- Closes a rack carrier's body under its lifting plate and carries a self-adhesive sensing ring that stops the lift on a trapped hand.
- Datum: floor under the lift's axis; x across, y along, z up, in mm.
- Ring: mean radius 323, 12 wide, foot at z = 272; its 6 mm lead goes down at 30°. It must switch before its support gives way.
- Side frames: inner faces at x = ±333, holes for M5 at y = ±190, z = 246. Other screw tips stand 1 mm inside at y = ±110 and ±140, z = 246.
- Four posts with M5 threads end at z = 270, at (±138, −275) and (±108, 282).
- A carriage comes down through the deck, reaching x = ±217 at y = ±76 and (±172, ±172); an arm reaches x = 273, |y| ≤ 15, and a gearbox under it reaches (−30, 262) and (46, 252). Fingers need 25 mm beside them.
- A motor corner at (208, 232) only has to pass.
- One technician lifts it off. Dry factory; 50 a year.

A large, light tray with an irregular hole suits sheet: 2 mm 5052, laser-cut, bent twice and powder-coated. At 50 a year it needs no tool.

The two side flanges are 36 deep and lie against the frames, with 6.4 mm holes for M5 clinch nuts. Slots 8 wide, open at the bottom, let the deck lift off past the other screws' tips.

The opening follows the carriage at 25 mm or more. It is also capped at a radius of 316, 1 mm inside the sensing ring, so that the ring is supported all round. The motor's corner, at a radius of 312, still passes, but with only 4 mm beside it; there the sensing ring alone guards fingers.

The flanges stiffen only the sides. The ends would sag under a pressed ring, so they are screwed to the four posts through 5.5 mm holes. A 6.5 mm hole takes the ring's lead.

The model, in build123d:

```python
"""Deck. Closes the body under the plate, and carries the sensing ring."""

import math
from build123d import *

CLEAR = {3: 3.4, 4: 4.5, 5: 5.5, 6: 6.6, 8: 9, 10: 11}
CLINCH = {4: (5.4, 7.9), 5: (6.4, 8.7)}  # self-clinching nuts: hole, body
SIDES = (1, -1)  # right, left
HANG = (Align.CENTER, Align.CENTER, Align.MAX)
UP = (0, 0, 1)
RIGHT = (1, 0, 0)


def polar(r, angle):
    return r * math.cos(math.radians(angle)), r * math.sin(math.radians(angle))


def pair(x, y):
    return [(x, y), (-x, y)]


def mirrored(half):
    """A whole outline from its right half."""
    return [*half, *((-x, y) for x, y in reversed(half))]


def facing(point, way, turn=0):
    """A place with its z along way; where way is level, its y is up."""
    across = Vector(RIGHT) if way[2] else Vector(UP).cross(Vector(way))
    return Location(Plane(point, across, way)) * Rot(0, 0, turn)


WIDTH = 690
LENGTH = 910
WALL_INSET = 5
WALL_T = 2
WALL_X = WIDTH / 2 - WALL_INSET
INNER_X = WALL_X - WALL_T
WALL_ROWS = (50, 246)  # screws in the long sides
WALL_SCREWS = [(y, z) for y in (140, 310) for z in WALL_ROWS]
HATCH_SCREWS = [p for z in WALL_ROWS for p in pair(110, z)]
DECK_SCREW = (190, WALL_ROWS[1])
FRAME_T = 5
FRAME_X = INNER_X - FRAME_T
DECK_T, DECK_TOP, DECK_FLANGE, DECK_BEND_R = 2, 272, 36, 2
DECK_OUTLINE = mirrored([(100, -338), (290, -240), (WALL_X, -240), (WALL_X, 240), (290, 240), (240, 345)])
DECK_OPENING = [(178, -206), (208, -166), (246, -96), (246, -48), (300, -48), (300, 48), (246, 48), (246, 230), (60, 290), (-60, 290), (-60, 260), (-94, 206),
                (-178, 206), (-208, 166), (-246, 96), (-246, -96), (-208, -166), (-178, -206)]
PINCH_R = 323
PINCH_W = 12
PINCH_LAND = 1
PINCH_LEAD_D = 6
PINCH_LEAD = polar(PINCH_R, 30)
DECK_POSTS = [*pair(138, -275), *pair(108, 282)]
DRIVER_Y, DRIVER_ZS, DRIVER_SCREWS = 215, (100, 190), pair(70, 0)
UNIT_Z, UNIT_YS, UNIT_SCREWS = 185, (-195, -262), [(0, 40), (0, -40)]
DUCT_SCREWS = pair(118, 219)
FRAME_TAPS = {5: [(s * y, z) for s in SIDES for y, z in WALL_SCREWS] + HATCH_SCREWS,
              4: [(DRIVER_Y + y, z) for z in DRIVER_ZS for y, _ in DRIVER_SCREWS] + [(y, UNIT_Z + z) for y in UNIT_YS for _, z in UNIT_SCREWS] + DUCT_SCREWS}


def drill(face, points, d, depth):
    """Holes into a face whose z points out of the metal."""
    with Locations(face), Locations(*points):
        Cylinder(d / 2, depth, align=HANG, mode=Mode.SUBTRACT)


def top(z):
    return Pos(0, 0, z)


def outline(points, r):
    with BuildSketch() as sketch:
        with BuildLine():
            FilletPolyline(*points, radius=r, close=True)
        make_face()
    face = sketch.face()
    return face if face.normal_at().Z > 0 else -face


def fold_line(points, t, r):
    """The middle line of a sheet that is bent at these corners with inside radius r."""
    with BuildLine() as line:
        FilletPolyline(*points, radius=r + t / 2)
    return line.wire()


def sheet_section(line, t, plane):
    with BuildSketch(plane) as sketch:
        trace(line, line_width=t)
    return sketch.sketch


def deck_line():
    return fold_line(mirrored([(FRAME_X - DECK_T / 2, DECK_TOP - DECK_FLANGE), (FRAME_X - DECK_T / 2, DECK_TOP - DECK_T / 2)]), DECK_T, DECK_BEND_R)


with BuildPart() as part:
    extrude(sheet_section(deck_line(), DECK_T, Plane.XZ), LENGTH / 2, both=True)
    with BuildSketch():
        Polygon(*DECK_OUTLINE, align=None)
    extrude(amount=DECK_TOP, mode=Mode.INTERSECT)
    with BuildSketch():
        add(outline(DECK_OPENING, 8))
        Circle(PINCH_R - PINCH_W / 2 - PINCH_LAND, mode=Mode.INTERSECT)
    extrude(amount=DECK_TOP, mode=Mode.SUBTRACT)
    drill(top(DECK_TOP), [PINCH_LEAD], PINCH_LEAD_D + 0.5, DECK_T)
    drill(top(DECK_TOP), DECK_POSTS, CLEAR[5], DECK_T)
    for s in SIDES:
        drill(facing((s * FRAME_X, 0, 0), (s, 0, 0)), pair(*DECK_SCREW), CLINCH[5][0], DECK_T)
    with BuildSketch(Plane.YZ), Locations(*[(y, DECK_TOP - DECK_FLANGE) for y, z in FRAME_TAPS[5] if z == DECK_SCREW[1]]):
        SlotCenterToCenter(20, 8, rotation=90)  # the deck lifts off past the tips of the wall's screws
    extrude(amount=WALL_X, both=True, mode=Mode.SUBTRACT)

result = part.part
```
